Operators of a survey drone swap cameras in the field, often with cold or gloved hands. A ring, carried on the camera's mount, has to pull it tight to the aircraft and release it again without tools.

Datum: the joint face, z up.
- Aircraft side: male thread M52 × 1.5, 6 long, from z 0 upward, in bare 6061-T6.
- Camera side: a flange 49.6 across from z -2.5 to 0, on a round body 47 across below it.
- The ring turns inside a 62 mm hole in the bay's roof, whose underside is about 3 above the joint at the ring's left and right, and about level with it at the front and back. Hands come from below.
- Payload 1.5 kg, 3 g on landing: 44 N downward, with vibration from the rotors.
- Rain and dust.
- Build rate: 200 aircraft a year, one ring each.

A lip has to pass the 47 mm body and still catch the 49.6 mm flange. Bored to 47.4, it overlaps the flange by 1.1 mm all round: 168 mm² for 44 N, or 0.3 MPa. The lip is 2 mm thick, so strength is no issue; true, smooth running is.

That points to turning from 6061-T6. The thread takes the full 6 mm, four turns, and a relief between thread and lip gives the tool room to run out and clears the flange.

Nothing in a plain thread keeps the rotors' vibration from unscrewing the ring and dropping the camera. So the thread gets a nylon patch on its middle turns, which leaves the first turn free to start by hand. The patch wears with every swap: a ring that turns freely gets a new one before it flies again.

The outside is 58, which leaves 2 mm to the hole in the roof and 3 mm of metal outside the thread. For grip there are 18 flutes, 0.8 deep. They run from the lower edge to z 2.5, which is as far up as a hand can reach below the roof, at the ring's left and right; above that the ring stays plain. Bare 6061 stands up to wet use, but the aircraft's thread is bare 6061 too, and with dust between them two such threads can gall and jam. So the ring is hard anodised, 25 µm thick, before the patch goes on. Half of that coat grows outward, which takes 0.05 mm off the thread's pitch diameter, so the thread is cut that much larger, and the model shows it as cut.

The model, in build123d:

```python
"""Lock ring, as turned. It is then hard anodised, and its thread gets a nylon patch."""

import math
from build123d import *

RING_D = 58
RING_THREAD = 52
COAT_ROOM = 0.05  # the thread is cut this much larger, for the hard anodising
HEAD_D = 47
CUT = Mode.SUBTRACT


def circle_of(d, count, start=0):
    return [(d / 2 * math.cos(a := math.radians(start + 360 * k / count)), d / 2 * math.sin(a)) for k in range(count)]


def cylinder(d, a, b):
    return Solid.make_cylinder(d / 2, (Vector(b) - Vector(a)).length, Plane(a, z_dir=Vector(b) - Vector(a)))


def holes(d, points, z0, z1):
    add([cylinder(d, (x, y, z0), (x, y, z1)) for x, y in points], mode=CUT)


def polygon(points, plane=Plane.XY, r=0):
    face = Face(Wire.make_polygon([(*p, 0) for p in points]))
    return plane * (face.fillet_2d(r, face.vertices()) if r else face)


def lathe(*points, mode=Mode.ADD):
    """A revolve about z of the outline (radius, z)."""
    revolve(polygon(points, Plane.XZ), Axis.Z, mode=mode)


RING_FLUTES, FLUTE_END = circle_of(RING_D + 3.4, 18), 2.5

r, inner = RING_D / 2, (RING_THREAD + COAT_ROOM) / 2
with BuildPart() as ring:
    lathe((HEAD_D / 2 + 0.2, -4.5), (r - 0.8, -4.5), (r, -3.7), (r, 5.5), (r - 0.5, 6), (inner, 6), (inner, 0), (inner + 0.4, 0), (inner + 0.4, -2.5), (HEAD_D / 2 + 0.2, -2.5))
    holes(5, RING_FLUTES, -5, FLUTE_END)

result = ring.part
```
